The battery and electronics of a pool robot sit in a rigid plastic box with a screwed lid. This seal keeps water out between the two.

- Groove in the box's rim: 3.8 mm wide, 2.35 mm deep
- Its centreline is a rectangle of 137.8 × 119.8 mm with corners of 15.9 mm radius
- The lid closes on the rim with a flat face, held by ten screws outside the groove
- Pressure: 26 kPa from outside, in chlorinated or salted pool water
- Years shut at a steady squeeze, then opened for a new battery
- Fitted by hand; 50,000 a year

Cord cut to length would leave a joint, and a joint is where such a seal leaks. I press it as one closed loop to the groove's own path, corners included, so it lies in place without being stretched.

The section is round, 3 mm across. In a 2.35 mm groove it is squeezed by 0.65 mm, or 22 %: enough to follow small waves in the lid between screws, without a hard push on it. The cord's 7.1 mm² fills 79 % of the groove's 8.9 mm², so the rubber has room to spread and the lid can close on the rim.

Silicone is soft and keeps its spring under long squeeze. The mould parts at the cord's mid-height, which puts the flash at the sides and leaves the top and bottom sealing lines clean.

The model, in CadQuery:

```python
"""Pod seal."""

import cadquery as cq

POD_W = 130
POD_L = 112
POD_R = 12
SEAL_OUT = 3.9
SEAL_D = 3

x = POD_W / 2 + SEAL_OUT
y = POD_L / 2 + SEAL_OUT
r = POD_R + SEAL_OUT

path = (
    cq.Workplane("XY")
    .moveTo(-x + r, -y)
    .lineTo(x - r, -y)
    .tangentArcPoint((x, -y + r), relative=False)
    .lineTo(x, y - r)
    .tangentArcPoint((x - r, y), relative=False)
    .lineTo(-x + r, y)
    .tangentArcPoint((-x, y - r), relative=False)
    .lineTo(-x, -y + r)
    .tangentArcPoint((-x + r, -y), relative=False)
    .close()
)

seal = cq.Workplane("YZ", origin=(-x + r, -y, 0)).circle(SEAL_D / 2).sweep(path)

result = seal
```
